A hydraulic cylinder swings on a 25.4 mm steel pin at its base, and this part is the bearing for that pin. The pin spans two cheeks 78 mm apart.

From the pin's axis, there is 30 mm clear to the rear. To the front sits the cylinder's steel end cap, which will be hollowed to fit your outside. Stay within 20 mm of the axis on that side, or the cap's floor becomes too thin. The joint to the cap is permanent and lies on that side only.

The cylinder pushes with 42 kN and pulls with 31.5 kN, square to the pin. It swings slowly through part of a turn, outdoors and in mud, and nobody will grease it. Cost matters. Quantity: 1,500 a year.

A plain length of heavy S355 tube does this job: it welds readily to the cap and needs only facing, boring and chamfering.

At 76 mm long it nearly fills the 78 mm between the cheeks, so the load spreads along the pin and the cylinder can't wander far sideways. Inside the chamfers, 75 mm of bore carries the pin at 42,000 / (25.4 × 75) = 22 MPa. At that pressure and slow swing I leave out a bush and a grease nipple, and accept some wear.

The outside is 38.1 mm, which keeps 19.05 mm from the axis and leaves a wall of 6.15 mm. Welding along one side pulls the tube slightly out of shape. The bore is therefore 25.8 mm, 0.4 mm over the pin, so that it needn't be reamed afterwards. Chamfers of 0.5 mm at both ends lead the pin in.

The part in OpenSCAD (millimetres):

```openscad
// Cross tube.

$fn = 96;

edge = 0.5; // chamfer on turned edges
tube_d = 38.1;
tube_l = 76;
tube_bore = 25.8; // 1 1/64 in, for a 1 in pin

module cross_tube() {
    ri = tube_bore / 2;
    ro = tube_d / 2;

    rotate_extrude()
        polygon([
            [ri + edge, 0],
            [ro - edge, 0],
            [ro, edge],
            [ro, tube_l - edge],
            [ro - edge, tube_l],
            [ri + edge, tube_l],
            [ri, tube_l - edge],
            [ri, edge]
        ]);
}

cross_tube();
```
